A robot's thumb swings sideways on this bracket, which is bolted to the side of the palm. The palm's flat side face is 28 mm from the swing axis and parallel to it, with two M2.5 threads 9 and 17 mm ahead of the axis at mid-height. The thumb's first link is a cylinder 26 mm across that reaches 10 mm behind the axis and swings from 10° to 55° outward. It turns on two short 12 mm journals, 4.6 mm long, whose outer faces are 13.3 mm above and below the middle; each has two M2 threads, 4 mm either side of the axis on the line toward the palm. The thumb's tip is 155 mm from the axis and strikes piano keys with 15 N. One design has to serve left and right hands, 24 pieces a year.

Both journals need holding from outside with the thumb between them, which calls for a clevis. Its tongues are 26.6 mm apart, leaving the 26 mm thumb 0.3 mm on each side.

A 15 N blow at 155 mm is 2.3 N m. Across journals 22 mm apart that is about 105 N on each tongue, acting along its broad side, so 3 mm of 6061-T6 is plenty. Two M2 clearance holes in each tongue fix the journals.

The back plate is 4 mm thick, so its inner face is 24 mm from the axis. The thumb's tail sweeps √(10² + 13²) = 16.4 mm and stays clear. From the back plate the tongues taper to a 7 mm radius round the axis.

Top and bottom are identical, so the piece is simply turned over for the other hand. It is milled from a block: first the outline, then the gap.

CAD program (build123d, mm):

```python
"""Thumb bracket. A clevis about the thumb's spread axis; turned over, it serves the other hand."""

import math
from collections import namedtuple
from build123d import *

WEB_R = 3.3
BLOCK_Y = 23
THUMB_Y = 51
THUMB_D = 26
THUMB_SCREWS = (9, 17)  # along the bracket's back


def polar(radius, angle, z=0):
    return Vector(radius * math.cos(math.radians(angle)), radius * math.sin(math.radians(angle)), z)


def turned(*corners):
    """A ring about z from the corners (r, z[, chamfer]) of its section."""
    points = []
    for k, (r, z, *edge) in enumerate(corners):
        for other in (corners[k - 1], corners[(k + 1) % len(corners)]) if edge else [None]:
            points.append(Vector(r, 0, z) + ((Vector(other[0] - r, 0, other[1] - z).normalized() * edge[0]) if other else Vector()))
    return Solid.revolve(Face(Wire.make_polygon(points)), 360, Axis.Z)


def block(x, y, z):
    """A box between the pairs x, y and z."""
    low = Vector(min(x), min(y), min(z))
    return Solid.make_box(*(Vector(max(x), max(y), max(z)) - low), Plane(low))


Y = Vector(0, 1, 0)
Z = Vector(0, 0, 1)
CLEAR = {1.6: 1.8, 2: 2.4, 2.5: 2.9, 3: 3.4, 4: 4.5, 5: 5.5, 6: 6.6, 8: 9}
HEADS = {1.6: (3, 1.5), 2: (3.8, 1.5), 2.5: (4.5, 2), 3: (5.5, 2.5), 4: (7, 3), 5: (8.5, 4), 6: (10, 5), 8: (13, 6)}  # ISO 4762: head, key
Hole = namedtuple("Hole", "at along d depth through tap thread sink bore ream", defaults=(True, 0, 0, 0, None, False))


def clear(at, along, m, depth, sink=False, bore=0):
    """A clearance hole, countersunk or with a counterbore of that depth."""
    return Hole(Vector(at), Vector(along), CLEAR[m], depth, sink=2.24 * m + 0.1 if sink else 0, bore=(HEADS[m][0] + 0.5, bore) if bore else None)


def drill(holes, sculpted=False):
    """Cuts the holes from the part being built. A blind one ends in the drill's point. sculpted: through a lofted skin, as splines."""
    for h in holes:
        r = (h.tap or h.d) / 2
        steps = [(h.sink / 2 + 1.5, -1.5), (r, h.sink / 2 - r)] if h.sink else [(h.bore[0] / 2, 0), (h.bore[0] / 2, h.bore[1]), (r, h.bore[1])] if h.bore else [(r, 0)]
        if h.through:
            steps += [(r, h.depth), (0, h.depth)]
        else:
            steps += [(r, h.thread), (h.d / 2, h.thread)] * bool(h.tap) + [(h.d / 2, h.depth), (0, h.depth + 0.3 * h.d)]
        cutter = turned((0, steps[0][1]), *steps)
        add(Plane(h.at, z_dir=h.along) * (cutter.transform_geometry(Matrix()) if sculpted else cutter), mode=Mode.SUBTRACT)


TONGUE, TONGUE_T, TRUNNION_SCREWS = THUMB_D / 2 + 0.3, 3, 4
BRACKET_BACK = 4


def thumb_bracket_holes():
    return [*(clear((x, BLOCK_Y - THUMB_Y, 0), Y, 2.5, BRACKET_BACK) for x in THUMB_SCREWS),
            *(clear((0, y, way * (TONGUE + TONGUE_T)), -Z * way, 2, TONGUE_T) for way in (1, -1) for y in (-TRUNNION_SCREWS, TRUNNION_SCREWS))]


back, high = BLOCK_Y - THUMB_Y, TONGUE + TONGUE_T
with BuildPart() as bracket:
    with BuildSketch(Plane.XY.offset(-high)):
        Circle(7)
        Polygon((-7, 0), (-7, back), (20, back), (20, back + BRACKET_BACK + WEB_R), polar(7, 27), align=None)
    extrude(amount=2 * high)
    add(block((-10, 30), (back + BRACKET_BACK, 10), (-TONGUE, TONGUE)), mode=Mode.SUBTRACT)
    drill(thumb_bracket_holes())

result = bracket.part
```
